The front surround of a small control cabinet, welded in and painted with it.

- Datum: outside of the cabinet's floor, middle of its width.
- Side walls: inner faces at x = ±196.1. The floor's edge butts against the frame's back. The roof sheet curves down and ends at z = 407.
- The door is 365 mm wide, spans z = 14.7 to 394.5 and closes flush with the frame. It needs about 2.5 mm round it.
- A wired mounting panel, 330 mm wide, from z = 69.5 to 394.5, goes in straight through the opening.
- Load: only its share in keeping the box square.
- Moulding shop, dusty. 400 a year.

Two things must pass the opening: the door, with a gap all round, and the wired panel. Both reach z = 394.5, so the opening ends at 397. At the bottom it starts at 12, and it is 370 mm wide. The panel then clears the frame by 20 mm each side.

The frame does not keep dust out. The 2.5 mm gap is open almost all round the door, over 3,000 mm² in all. If the cabinet's 80 mm fan blew outward, it would draw dust in through that gap, past the filter. The cabinet's designer is therefore asked to set the fan, on the same four screws, to blow inward through the filter in the side wall, so that clean air leaves by the gap. The frame needs no change for it. With the power off, some dust will still get in.

What remains is a narrow border: 11 mm at the sides, 12 below and 10 above. That is enough to weld to the walls, floor and roof sheet, which carry the load.

One flat piece of 1.9 mm DC01, 392.2 × 407 mm, is laser cut. Four separate strips would waste less sheet, but they would have to be jigged, and the door's even gap would then depend on the welder. Cut in one piece, the opening is square before it is welded.

The part in build123d (millimetres):

```python
"""Door frame, drawn flat: y is the height above the outside of the cabinet's floor, and z runs inward from the frame's front face."""

from build123d import *

CUT = Mode.SUBTRACT
SHEET = 1.9
CABINET_W = 396
CABINET_H = 443
CABINET_R = 32
INSIDE = CABINET_W / 2 - SHEET
FRAME_H = CABINET_H - CABINET_R - 4
OPENING_W = 370
OPENING_Z = (12, 397)


def both(size):
    return (-size / 2, size / 2)


def block(xs, ys, zs, mode=Mode.ADD):
    with Locations((min(xs), min(ys), min(zs))):
        Box(abs(xs[1] - xs[0]), abs(ys[1] - ys[0]), abs(zs[1] - zs[0]), align=Align.MIN, mode=mode)


with BuildPart() as door_frame:
    block(both(2 * INSIDE), (0, FRAME_H), (0, SHEET))
    block(both(OPENING_W), OPENING_Z, (0, SHEET), CUT)

result = door_frame.part
```
